A pole-mounted breaker sits in a gas-filled tank whose flat lid presses on a rubber gasket. This part finishes the tank's open top and carries the gasket.

- Datum: the tank's centre and the gasket face; x runs along the 470 mm side.
- Walls: stainless 304, 3.42 mm thick, 470 × 460 mm outside, corner radius 8. They end 6.04 mm below the gasket face. The joint is gas-tight.
- Twelve M8 studs with 13 mm collars stand on the face at (±225, ±220), (±225, ±74) and (±74, ±220). Inside the collars the gasket needs at least 8 mm of flat, unbroken land.
- A shaft assembly 400 mm long is lowered through the opening, level along y; pole units 354 mm long lie along x.
- Four hanger bosses, 20 mm in diameter, sit front and rear at x = ±58, 12 mm below the face. The breaker can hang from them, and each then pulls the rim upward with 390 N.
- Pressure reaches 0.8 bar. It stands in rain and frost.
- 1,500 a year.

The gasket needs an unbroken face, so the rim is drawn in one piece from 3.04 mm sheet. A frame joined from strips would put seams across the seal. Stainless 304 welds to the walls and stands the rain.

An inside of 470 × 460 mm, the same as the walls' outside, would leave the rim no play to slip over them. So the inside measures 471 × 461 mm, which gives 0.5 mm a side, and its corner radius of 8.5 mm keeps that gap round the corners; the weld closes it. Its 3 mm inner bend ends 6.04 mm below the face, just where the walls stop, so they don't foul it. The skirt is 22 mm deep. That laps the walls by 16 mm and backs the hanger bosses down to their lower edge, 12 + 10 mm. The play carries these bosses 0.5 mm further out at front and rear, so their designer is asked to make them 0.5 mm shorter; the hanger then fits unchanged.

The window is 420 × 410 mm. The 400 mm shaft assembly passes with 5 mm at each end, and 8.5 mm of flat land remains between the window and the stud collars. At 0.8 bar the lid pulls with 0.42 × 0.41 m × 80 kPa = 13.8 kN, or 1.15 kN on each stud.

The model, in build123d:

```python
"""Rim flange. A drawn frame that caps the walls; the gasket lies on z = 0."""

from build123d import *

GA11 = 3.04
TANK_W = 470
TANK_D = 460
TANK_R = 8
RIM_Z = 535
BAND_Z = 513
RIM_T, RIM_BEND, RIM_WINDOW = GA11, 3, (TANK_W - 50, TANK_D - 50, 10)
RIM_PLAY = 0.5  # on each side, to slip over the walls
RIM_W = TANK_W + 2 * (RIM_PLAY + RIM_T)
RIM_D = TANK_D + 2 * (RIM_PLAY + RIM_T)
RIM_R = TANK_R + RIM_PLAY + RIM_T
CUT = Mode.SUBTRACT


def rim_form(inset):
    """All that lies under the rim's outside (inset 0) or inside (inset one thickness)."""
    with BuildPart() as form:
        with BuildSketch(Plane.XY.offset(-inset)):
            RectangleRounded(RIM_W - 2 * inset, RIM_D - 2 * inset, RIM_R - inset)
        extrude(amount=BAND_Z - RIM_Z - 5 + inset)
        fillet(form.edges().group_by(Axis.Z)[-1], RIM_BEND + RIM_T - inset)
    return form.part


with BuildPart() as rim:
    add(rim_form(0))
    add(rim_form(RIM_T), mode=CUT)
    split(bisect_by=Plane.XY.offset(BAND_Z - RIM_Z))
    with BuildSketch():
        RectangleRounded(*RIM_WINDOW)
    extrude(amount=-RIM_T, mode=CUT)

result = rim.part
```
